Two folding blades at the tail of a drone need a hub that carries them, drives them and limits their swing. Datum: shaft axis at the driving flange, z aft.

- Flange 18 mm in diameter, with a 7.97 mm pilot 6 mm long, then an M6 stud ending at z = 16. A 14 mm nut clamps the hub.
- Two 2 mm drive pins at ±6.5 mm stand 4 mm out of the flange.
- Blade roots are 8 mm square, with a 3 mm cross hole 4 mm from the inner end. One inner corner is rounded so that the root can turn.
- Blade pins must lie 42 mm apart. Blades swing from square to the shaft to 90° aft.
- Each blade weighs 8 g, with its centre of mass 54 mm outside its pin. Top speed 6,000 rpm; peak torque 0.45 N m.
- Rain and grit. 20 a year.

At 6,000 rpm each blade pulls with 0.008 kg × 0.075 m × (628 rad/s)² = 240 N. Both blades must also run in one plane. I mill the yoke from 7075-T6, with outline and blade-pin holes in one set-up.

The bar is 50 mm long, 14 mm wide and 8 mm thick. An 8.2 mm slot at each end leaves cheeks of 2.9 mm. Beside the pin hole they offer 29 mm², so the pull is about 8 MPa.

Each slot's floor lies 4 mm from the pin. The root's flat end meets it when the blade is open, and its flat side when folded, so no extra stops are needed.

The 8 mm bore centres on the pilot. Two 2.1 mm blind holes take the drive pins, which carry 35 N each at peak torque. Two 4.5 mm cross holes save weight and, like everything else, lie in opposite pairs for balance.

The model, in FreeCAD:

```python
"""Propeller yoke."""

import FreeCAD as App
import Part
from FreeCAD import Vector

PILOT_D = 8
DRIVE_PIN = (2, 8)
DRIVE_PIN_R = 6.5
YOKE_T, YOKE_W, YOKE_SLOT, FOLD_R, BLADE_ROOT, BLADE_PIN = 8, 14, 8.2, 21, 8, 3  # for the usual folding blade with an 8 mm root
YOKE_HOLE, YOKE_HOLE_R = 4.5, 12  # they lighten it


def about(size, middle=0):
    return middle - size / 2, middle + size / 2


y = -YOKE_W / 2
end = FOLD_R + YOKE_T / 2
profile = Part.Wire([
    Part.LineSegment(Vector(-FOLD_R, y, 0), Vector(FOLD_R, y, 0)).toShape(),
    Part.Arc(Vector(FOLD_R, y, 0), Vector(end, y, YOKE_T / 2), Vector(FOLD_R, y, YOKE_T)).toShape(),
    Part.LineSegment(Vector(FOLD_R, y, YOKE_T), Vector(-FOLD_R, y, YOKE_T)).toShape(),
    Part.Arc(Vector(-FOLD_R, y, YOKE_T), Vector(-end, y, YOKE_T / 2), Vector(-FOLD_R, y, 0)).toShape(),
])
yoke = Part.Face(profile).extrude(Vector(0, YOKE_W, 0))

for x in about(2 * FOLD_R):
    yoke = yoke.cut(Part.makeCylinder(BLADE_PIN / 2 + 0.025, YOKE_W + 2, Vector(x, y - 1, YOKE_T / 2), Vector(0, 1, 0)))
for x in about(2 * YOKE_HOLE_R):
    yoke = yoke.cut(Part.makeCylinder(YOKE_HOLE / 2, YOKE_W + 2, Vector(x, y - 1, YOKE_T / 2), Vector(0, 1, 0)))

# the floor of each slot stops its blade, open and folded
for x in about(2 * (FOLD_R - BLADE_ROOT / 2 + 10)):
    yoke = yoke.cut(Part.makeBox(20, YOKE_SLOT, YOKE_T + 2, Vector(x - 10, -YOKE_SLOT / 2, -1)))

yoke = yoke.cut(Part.makeCylinder(PILOT_D / 2, YOKE_T + 2, Vector(0, 0, -1)))
yoke = yoke.cut(Part.makeCone(PILOT_D / 2 + 0.4, 0, PILOT_D / 2 + 0.4))
for x in about(2 * DRIVE_PIN_R):
    yoke = yoke.cut(Part.makeCylinder(DRIVE_PIN[0] / 2 + 0.05, DRIVE_PIN[1] / 2 + 0.5, Vector(x, 0, 0)))

result = yoke.removeSplitter()
Part.show(result)
```
